This plate holds the console's keys, display and control board. In mm: x from the machine's middle, y up the slope from deck height, depth from the fascia's face.

The fascia's opening is 3 deep and narrows inwards at 25°. Its corners, rounded to a radius of 5, are (10, −12), (216, −12), (216, −97), (10, −96), the lower edge arched through (112, −114). The panel is glued into this opening. A 0.3 film covers the panel, flush with the fascia.

Keys, 13.6 across with 16 flanges at depth 3.5: (25, −35.5/−75.5), (86.5/112.5/138.5, −71), (169, −35.5/−54), (191, −35.5). Start key, 20 across with a 22.4 flange: (191, −72.5).

Display at (99, −45): view 99×12, pane 105×18×1, circuit board at depth 11, holes 115×26 apart. LED, 3 across: (83, −30.5).

Control board at depth 20, holes (17, −55), (70, −21/−78), (125.5, −79), (160, −21), (189, −53); 2.9×9.5 screws for both boards. Key presses reach 5 N. 2,000 a year.

Keys, switches and display line up only if one part places them all, so the panel carries both circuit boards on its own bosses. Injection moulding makes these in one shot; PC-ABS V0 suits a part that surrounds electronics.

The plate is 2.7 mm thick and lies 0.3 mm below the fascia's face, which leaves the film flush. Its edge rests on the opening's 25° slope, so a press seats it more firmly.

Six bosses, 17 mm long, hold the control board. They stand among the keys, where they keep the board from bowing under a 5 N press. Four 8 mm bosses hold the display. All are 6 mm across at the tip, with 2.4 mm cored holes for the screws.

Key holes are 0.6 mm wider than the keys: free to move, yet too small for the flanges to pass. The display's pane drops into a 1 mm recess round a 100 × 13 mm window, with a 2.8 mm ledge to bond it on. A short collar behind the plate, bored 3.1 mm, centres the LED, which is glued in.

The part in build123d (millimetres):

```python
"""Panel."""

from math import radians, tan
from build123d import *

FASCIA_T = 3
CONSOLE_LEAN = 22
FILM, FILM_T = [(10, -12), (216, -12), (216, -97), (112, -114), (10, -96)], 0.3
KEY_D = 13.6
START_D = 20
START_AT = (191, -72.5)
BLUE_KEYS, PALE_KEYS = [(25, -35.5), (86.5, -71), (112.5, -71), (138.5, -71), (169, -35.5), (169, -54)], [(191, -35.5), (25, -75.5)]
KEYS = [*BLUE_KEYS, *PALE_KEYS, START_AT]
LAMP_AT = (83, -30.5)
LAMP_Z = -5.7
LCD_AT, LCD_VIEW, LCD_HOLES, LCD_Z, PANE = (99, -45), (99, 12), (115, 26), -11, (105, 18, 1)
BOARD_Z = -20
BOARD_SCREWS = [(17, -55), (70, -21), (70, -78), (125.5, -79), (160, -21), (189, -53)]
LCD_SCREWS = [(LCD_AT[0] + i * LCD_HOLES[0] / 2, LCD_AT[1] + k * LCD_HOLES[1] / 2) for i in (-1, 1) for k in (-1, 1)]
LOW = (Align.CENTER, Align.CENTER, Align.MIN)


def holes(plane, points, d, depth=6):
    with Locations(plane), Locations(*points):
        Cylinder(d / 2, 2 * depth, mode=Mode.SUBTRACT)


def bosses(plane, places, d, pilot):
    """Cored screw bosses under plane; places: (x, y, length, depth of the hole)."""
    for x, y, length, depth in places:
        with Locations(plane * Pos(x, y, -length)):
            Cone(d / 2, d / 2 + length * tan(radians(0.6)), length, align=LOW)
            Cone(pilot / 2, pilot / 2 - depth * tan(radians(0.5)), depth, align=LOW, mode=Mode.SUBTRACT)


def film_outline(inset=0):
    with BuildSketch() as film:
        with BuildLine():
            Polyline(FILM[4], *FILM[:3])
            ThreePointArc(*FILM[2:])
        make_face()
        fillet(film.vertices(), 5)
        if inset:
            offset(amount=-inset)
    return film.sketch


def panel_seat():
    """Tapers more than the console leans, so that it leaves the fascia's mould."""
    with BuildPart() as seat:
        with BuildSketch():
            add(film_outline())
        extrude(amount=-FASCIA_T, taper=CONSOLE_LEAN + 3)
    return seat.part


with BuildPart() as panel:
    with BuildSketch(Plane.XY.offset(-FILM_T)):
        add(film_outline(0.9))
    extrude(amount=-FASCIA_T)
    add(panel_seat(), mode=Mode.INTERSECT)
    bosses(Plane.XY.offset(-FASCIA_T), [(*p, -BOARD_Z - FASCIA_T, 10) for p in BOARD_SCREWS] + [(*p, -LCD_Z - FASCIA_T, 8.5) for p in LCD_SCREWS], 6, 2.4)
    with BuildSketch(), Locations(LCD_AT):
        RectangleRounded(PANE[0] + 0.6, PANE[1] + 0.6, 2.3)
    extrude(amount=-FILM_T - PANE[2], mode=Mode.SUBTRACT)
    with BuildSketch(), Locations(LCD_AT):
        RectangleRounded(LCD_VIEW[0] + 1, LCD_VIEW[1] + 1, 1)
    extrude(amount=-FASCIA_T, mode=Mode.SUBTRACT)
    holes(Plane.XY, KEYS[:-1], KEY_D + 0.6)
    holes(Plane.XY, [START_AT], START_D + 0.6)
    with Locations((*LAMP_AT, LAMP_Z + 1)):
        Cone(2.7, 2.8, -FASCIA_T - LAMP_Z - 1, align=LOW)
    holes(Plane.XY, [LAMP_AT], 3.1)

result = panel.part
```
